Shaft for an upright induction motor with a gear pinion below and a brake on top. Heights are from the lower bearing's underside.

- Lower bearing 25 × 52 × 15 at 0–15; upper bearing 20 × 47 × 14 at 228–242.
- Oil seal for Ø25 at −13 to −6.
- Pinion: Ø15 bore, 5 mm key, upper face at −15, bore down to −34; tooth middle at −33. Held by an M6 screw and washer.
- Rotor: Ø30 bore, 74–194, pressed on.
- Encoder's magnet ring: Ø26 bore, 220–227, glued.
- Brake hub: Ø15 bore, 5 mm key, 250–270, also held by M6 and washer.
- Torque 4.8 N m, and 16 N m when the brake locks, with 1.1 kN sideways at the pinion's teeth.
- 3,000 rpm, up to 150 °C. 400 a year.

Parts come on from both ends, so the shaft is thickest in the middle and steps down each way. A Ø35 collar at 66–74 stops the rotor. Below it Ø31 makes the shoulder for the lower bearing; above the rotor Ø26 carries the magnet ring and ends as the upper bearing's shoulder.

The Ø15 ends are the thin places. At the pinion, 1.1 kN acts 17 mm below the keyseat's upper end. I count only the 12 mm left under the keyseat: that gives about 110 MPa in bending, and 16 N m gives 47 MPa in torsion. 42CrMo4 carries both with room for shocks.

Each end stops 1 mm short of its hub's bore, so the M6 screw and washer clamp the pinion or brake hub and not the shaft. Overall it is 302 mm long.

It is turned between centres, the two keyseats are milled in line, and the seats are ground: 0.01 mm over size for the bearings, 0.04 mm for the rotor's press fit, and 0.03 mm under for the keyed ends.

The M6 holes are made first, each with a 60° countersink to Ø8 at its mouth: a plain hole would give the lathe's centres only a sharp edge to run on. The countersink is 1.7 mm deep and leaves 0.9 mm of steel to the nearer keyseat.

The oil seal's lip runs at 3.9 m/s and needs at least 45 HRC, where tempered 42CrMo4 has about 30. So the Ø25 is induction hardened from −13 to −3, to at least 50 HRC and 1 mm deep, before it is ground. The hard band stops 2 mm short of the step to Ø15, which stays tough.

CAD program (OpenSCAD, mm):

```openscad
// Motor shaft. Its lower end is at z = 0, 33 mm under the lower bearing's underside; SHAFT_Z is that end's height above the floor.

$fn = 96;
eps = 0.01;

RUN = 0.05;  // gap for the magnet ring's glue, off the shaft
SLIP = 0.03;
TIGHT = 0.04;
K5 = 0.01;
PITCH = 1;  // M6
KEY_DEPTH = 3;  // DIN 6885, in the shaft, for a 5 mm wide key
CARRIER_Z = 304;
CARRIER_T = 25;
CARRIER_TOP = CARRIER_Z + CARRIER_T;
WHEEL_D = 230;
AXLE_Z = WHEEL_D / 2;
PINION_BEARING = [20, 42, 15];
LOWER_SEAT = 71;
PINION_SHOULDER = 14;
UPPER_SEAT = LOWER_SEAT + PINION_BEARING[2] + PINION_SHOULDER;
SPUR_Z = UPPER_SEAT + PINION_BEARING[2];
SPUR_HUB_L = 13;
MOTOR_PINION_Z = AXLE_Z + SPUR_Z + SPUR_HUB_L;
MOTOR_PINION_L = 27;
BODY_Z = CARRIER_TOP;
BODY_L = 180;
STACK_Z = 359;
STACK_L = 120;
SHIELD_Z = BODY_Z + BODY_L;
SHIELD_H = 24;
LOWER_BEARING = [25, 52, 15];
UPPER_BEARING = [20, 47, 14];
LOWER_BEARING_Z = 285;
UPPER_BEARING_Z = 513;
SHAFT_Z = 252;
SHAFT_END_D = 15;
ROTOR_SEAT = 30;
POLE_SEAT = 26;
SHAFT_KEY = [5, 16];  // width, length
BRAKE_Z = SHIELD_Z + SHIELD_H;
BRAKE_HUB_Z = BRAKE_Z + 2;
BRAKE_HUB_L = 20;
SHAFT_L = BRAKE_HUB_Z + BRAKE_HUB_L - 1 - SHAFT_Z;
SHAFT_KEYS = [9, SHAFT_L - 9.5];
SHAFT_THREAD = 12;
CENTRE_D = 8;  // mouth of the 60 degree centre in each end's M6 hole
CHAMFER = 0.5;

// The 25 mm step is induction hardened from z = 20 to 30, under the oil seal.
// Each step: diameter, low end, high end
steps = [
    [SHAFT_END_D - SLIP, SHAFT_Z, MOTOR_PINION_Z + MOTOR_PINION_L],
    [LOWER_BEARING[0] + K5, MOTOR_PINION_Z + MOTOR_PINION_L, LOWER_BEARING_Z + LOWER_BEARING[2]],
    [31, LOWER_BEARING_Z + LOWER_BEARING[2], STACK_Z - 8],
    [35, STACK_Z - 8, STACK_Z],
    [ROTOR_SEAT + TIGHT, STACK_Z, STACK_Z + STACK_L],
    [POLE_SEAT - RUN, STACK_Z + STACK_L, UPPER_BEARING_Z],
    [UPPER_BEARING[0] + K5, UPPER_BEARING_Z, BRAKE_HUB_Z],
    [SHAFT_END_D - SLIP, BRAKE_HUB_Z, SHAFT_Z + SHAFT_L]
];

function step_d(k) = k < 0 || k >= len(steps) ? 0 : steps[k][0];

// (radius, z) up one step, chamfered where it stands proud of its neighbour
function corners(k) =
    let (
        r = steps[k][0] / 2,
        low = steps[k][1] - SHAFT_Z,
        high = steps[k][2] - SHAFT_Z
    )
    concat(
        step_d(k) > step_d(k - 1) ? [[r - CHAMFER, low], [r, low + CHAMFER]] : [[r, low]],
        step_d(k) > step_d(k + 1) ? [[r, high - CHAMFER], [r - CHAMFER, high]] : [[r, high]]
    );

module half_section() {
    polygon(concat(
        [[0, 0]],
        [for (k = [0 : len(steps) - 1]) for (p = corners(k)) p],
        [[0, SHAFT_L]]
    ));
}

// A hole down from z = 0
module bore(d, depth) {
    translate([0, 0, -depth])
        cylinder(d = d, h = depth + eps);
}

// A blind tapped hole, drilled two pitches deeper
module tapped(d, depth, pitch) {
    bore(d, depth);
    bore(d - pitch, depth + 2 * pitch);
}

module centre(d, mouth_d) {
    depth = (mouth_d - d) / 2 * sqrt(3);
    translate([0, 0, -depth])
        cylinder(r1 = d / 2, r2 = mouth_d / 2 + eps / sqrt(3), h = depth + eps);
}

module slot(length, width) {
    hull()
        for (side = [-1, 1])
            translate([side * (length - width) / 2, 0])
                circle(d = width);
}

// For a DIN 6885 key on the +x side of a shaft
module keyseat(shaft_d, key, z) {
    translate([shaft_d / 2 - KEY_DEPTH, 0, z])
        rotate([0, 90, 0])
            linear_extrude(key[0])
                slot(key[1], key[0]);
}

module end_hole() {
    tapped(6, SHAFT_THREAD, PITCH);
    centre(6, CENTRE_D);
}

difference() {
    rotate_extrude()
        half_section();
    for (z = SHAFT_KEYS)
        keyseat(SHAFT_END_D, SHAFT_KEY, z);
    translate([0, 0, SHAFT_L])
        end_hole();
    rotate([180, 0, 0])
        end_hole();
}
```
